The air cylinder in our tape feeder drives a lever, so its rear end has to swing by about 1 degree. Design the piece that joins the cylinder to its pivot.

Measure from the pivot's axis and from the frame's face on which the pivot screw stands. The screw has a 5.95 mm shoulder, 1.8 long. The cylinder's flat end, 24 x 13 mm, lies 10 mm ahead of the axis, and the cylinder's centreline is 3.1 mm below the face. Two M2.5 threads in that end sit 8.5 mm to either side of the centreline and 6.2 below the face; their screw heads are 5 mm across.

The thrust is 39 N, four times a second. There is room for 8 mm behind the axis and 12 to either side, and, from 5 mm ahead of the axis, where the frame is open, for 10 below the face. Dry air, 15 to 35 °C; 3,000 a year.

Pivot and cylinder end lie at right angles and only 10 mm apart, so one piece of sheet with one bend joins them. It is laser-cut from 1.5 mm stainless 304, which leaves 0.3 mm of play on the 1.8 mm shoulder.

The flat part has a 6 mm hole for the pivot. The pressure there is low: 39/(5.95 x 1.5) = 4.4 MPa. Its rear corners are cut back so that it can swing in the room behind the axis.

The flange is 22 mm wide and lies flat on the cylinder's end, with two 2.7 mm holes. They are 7.8 mm from the outer face of the flat part, and the bend takes up the first 3, so the 5 mm screw heads sit on flat metal. All holes are made after bending, because the spread of the bend would otherwise shift the cylinder against its pivot.

The part in OpenSCAD (millimetres):

```openscad
// Cylinder bracket, drawn upside down: the origin lies on the pivot's axis, at the outer face of the flat part,
// 1.6 mm above the frame's face; z runs down from there and x ahead to the cylinder.
// FAR and the names ending in _Z are levels in the feeder instead: they count upward, with the frame's face at 12.5.

$fn = 96;
eps = 0.01;

T = 1.5;  // sheet of bracket, levers and links
PLAY = 0.2;
PIVOT_D = 6;
FAR = 3;
LINK_Z = FAR;
LEVER_Z = LINK_Z + T + PLAY;
PAWL_Z = LEVER_Z + T + PLAY;
CYLINDER = [80, 34];
AXIS_Z = PAWL_Z + 2 * T;
BLOCK_X = 90;
CAP_SCREW_Y = 8.5;
// the bracket lies as far above the cylinder's axis as the driven lever lies below it, so the thrust crosses the axis where the rod is guided
BRACKET_Z = 2 * AXIS_Z - LEVER_Z;
BRACKET_SCREW_Z = 6.3;

reach = BLOCK_X - CYLINDER.x - 2 * T;
width = 22;
leg = BRACKET_Z - FAR - 2 * T;

function xy(c) = [c[0], c[1]];
function unit(v) = v / norm(v);
function heading(v) = atan2(v.y, v.x);

function arc(centre, r, from, to) =
    let (n = max(1, ceil(abs(to - from) / 360 * $fn)))
    [for (k = [0:n]) let (a = from + (to - from) * k / n) centre + r * [cos(a), sin(a)]];

function rounded(p, back, on, r) =
    let (
        half = acos(back * on) / 2,
        middle = heading(-(back + on)),
        centre = p + unit(back + on) * r / sin(half)
    )
    arc(centre, r, middle - 90 + half, middle + 90 - half);

// A convex polygon, counterclockwise; each corner is [x, y] or [x, y, radius].
module outline(corners) {
    n = len(corners);
    polygon([
        for (k = [0:n - 1])
            let (
                p = xy(corners[k]),
                back = unit(xy(corners[(k + n - 1) % n]) - p),
                on = unit(xy(corners[(k + 1) % n]) - p)
            )
            each len(corners[k]) == 3 ? rounded(p, back, on, corners[k][2]) : [p]
    ]);
}

module plate() {
    linear_extrude(T)
        difference() {
            outline([[reach, -11], [reach, 11], [4, 11, 2], [-6, 4, 4], [-6, -4, 4], [4, -11, 2]]);
            circle(d = PIVOT_D);
        }
}

// A quarter turn with an inner radius of T, running slightly into the plate and the leg.
module bend() {
    translate([reach, 0, 2 * T])
        rotate([90, 0, 0])
            linear_extrude(width, center = true)
                polygon(concat(
                    [[-eps, -2 * T]],
                    arc([0, 0], 2 * T, -90, 0),
                    [[2 * T, eps], [T, eps]],
                    arc([0, 0], T, 0, -90),
                    [[-eps, -T]]
                ));
}

module upright() {
    difference() {
        translate([reach + T, 0, 2 * T])
            rotate([90, 0, 90])
                linear_extrude(T)
                    outline([[-width / 2, 0], [width / 2, 0], [width / 2, leg, 1], [-width / 2, leg, 1]]);
        for (s = [-1, 1])
            translate([reach + T - eps, s * CAP_SCREW_Y, BRACKET_Z - BRACKET_SCREW_Z])
                rotate([0, 90, 0])
                    cylinder(r = 1.35, h = T + 2 * eps);
    }
}

module bracket() {
    union() {
        plate();
        bend();
        upright();
    }
}

bracket();
```
